Two infrared sensors warn a cleaning robot of stairs, and each needs a holder on the outer face of a steel side rail. The sensor has an M16 stem 22 mm long, a 21 mm bezel in front and a 20 mm locking ring behind; it weighs 9 g, and its axis must run 43 mm outside the rail's face, parallel to that face, pointing forward and 30° down from a height of 185 mm. It must keep its aim through years of knocks and splashes, since nobody will readjust it; the yearly need is 800, half for each side of the machine.

Aim matters more than strength here. From 185 mm up at 30°, one degree of error moves the spot on the floor by about 13 mm. The holder is therefore one rigid angle with no adjustment, welded to the rail in its final attitude.

It is 1.9 mm S235, laser cut and bent once. The web is 28 mm wide, which leaves 3.5 mm round the 21 mm bezel. Its hole is 16.5 mm, for the M16 stem with 0.5 mm of play, and lies 43 mm from the foot's outer face. The foot is 18 mm long and gives the weld its seat.

The piece is symmetrical about its length, so a half turn about the sensor's axis makes it fit the other rail. Both sides use one part. It is powder coated after welding.

The part in CadQuery (millimetres):

```python
"""Cliff bracket. The origin lies on the sensor's axis, in the face that its bezel seats on. The sensor looks along z, which points forward and 30° down on the machine; the foot lies on the side rail's outer face."""

import cadquery as cq

SHEET = 1.9
FITTING_D = 16
PLAY = 0.5
FITTING_HOLE = FITTING_D + PLAY
RAIL_X = 172
CLIFF_AT = (215, 385, 185)

reach = CLIFF_AT[0] - RAIL_X
result = (
    cq.Workplane("XZ")
    .polyline([
        (14, 0),
        (-reach, 0),
        (-reach, -18),
        (-reach + SHEET, -18),
        (-reach + SHEET, -SHEET),
        (14, -SHEET),
    ])
    .close()
    .extrude(14, both=True)
    .edges(cq.selectors.NearestToPointSelector((-reach, 0, 0)))
    .fillet(2 * SHEET)
    .edges(cq.selectors.NearestToPointSelector((-reach + SHEET, 0, -SHEET)))
    .fillet(SHEET)
    .faces(">Z")
    .workplane(origin=(0, 0, 0))
    .hole(FITTING_HOLE)
)
```
